Each arm of a toy quadcopter has a white light strip that shines down through its underside. This part closes the opening, lets the light out and locates the light board. Yearly need: 400,000.

Datum: the shelf round the opening, inside the arm. The opening is a slot with round ends, 21.3 × 5.7 mm, its length along the arm. The arm's underside lies about 2.7 mm below the shelf at the opening's middle and rises about 5° outward. The light board is 28 × 6 × 0.8 mm, with its LEDs facing down and holes of 1.3 mm, 12.2 mm each side of the middle. Ribs on the body's upper half end 1.85 mm above the shelf and keep everything down. The part is dropped in from above, and carries no load beyond knocks from grass and carpet.

Clear and cheap means PS, moulded. It is brittle, but here the arm surrounds it and nothing bends it.

The ribs above already hold it down, so it needs no clip or screw. A flange of 28 × 7 mm rests on the shelf. At 0.85 mm thick, with the 0.8 mm board on top, it leaves 0.2 under the ribs, so nothing is squeezed.

The body below is 21 × 5.4 mm, 0.15 clear of the slot all round, with 2° of draft. It is 3.2 mm deep in the middle, so it stands slightly proud of the arm, and its floor slopes by 5.5° to follow the underside. The lower edge is rounded so that carpet doesn't catch it.

Inside it is hollow with 0.85 mm walls, which gives the LEDs room. Two pins of 1 mm, as tall as the board is thick, locate the board loosely in its holes.

CAD program (FreeCAD, mm):

```python
"""Lens."""

import math
import FreeCAD as App
import Part
from FreeCAD import Vector

LENS_L = 21
LENS_W = 5.4
LENS_WALL = 0.85
LENS_DEPTH, LENS_SLOPE = 3.2, 5.5
STRIP_L = 28
STRIP_W = 7
STRIP_T = 0.8
STRIP_PIN_U = 12.2
STRIP_PIN_D = 1


def oval(length, width, z=0.0):
    r = width / 2
    x = length / 2 - r
    return Part.Wire([
        Part.LineSegment(Vector(-x, -r, z), Vector(x, -r, z)).toShape(),
        Part.Arc(Vector(x, -r, z), Vector(x + r, 0, z), Vector(x, r, z)).toShape(),
        Part.LineSegment(Vector(x, r, z), Vector(-x, r, z)).toShape(),
        Part.Arc(Vector(-x, r, z), Vector(-x - r, 0, z), Vector(-x, -r, z)).toShape(),
    ])


def drafted(length, width, root, tip, draft):
    """An oval at the height root, which narrows by the draft toward tip."""
    inset = 2 * abs(tip - root) * math.tan(math.radians(draft))
    return Part.makeLoft([oval(length, width, root), oval(length - inset, width - inset, tip)], True, True)


def lens_body(wall=0.0):
    """The part under the flange; its floor follows the arm's underside."""
    body = drafted(LENS_L - 2 * wall, LENS_W - 2 * wall, LENS_WALL * bool(wall), -2 * LENS_DEPTH, 2)
    above = Part.makeBox(2 * LENS_L, 4 * LENS_W, 20, Vector(-LENS_L, -2 * LENS_W, 0))
    above.Placement = App.Placement(Vector(0, 0, wall - LENS_DEPTH), App.Rotation(Vector(0, 1, 0), -LENS_SLOPE))
    body = body.common(above).Solids[0]
    floor = min(body.Faces, key=lambda f: f.CenterOfMass.z)
    return body.makeFillet(1.2 - wall, floor.Edges)


lens = Part.Face(oval(STRIP_L, STRIP_W)).extrude(Vector(0, 0, LENS_WALL))
lens = lens.fuse(lens_body()).removeSplitter()
lens = lens.cut(lens_body(LENS_WALL))
pins = [Part.makeCylinder(STRIP_PIN_D / 2, STRIP_T, Vector(x, 0, LENS_WALL)) for x in (STRIP_PIN_U, -STRIP_PIN_U)]
lens = lens.multiFuse(pins).removeSplitter()
pin_tops = [e for e in lens.Edges if e.CenterOfMass.z > LENS_WALL + STRIP_T - 0.01]
lens = lens.makeChamfer(0.2, pin_tops)

result = lens
Part.show(result)
```
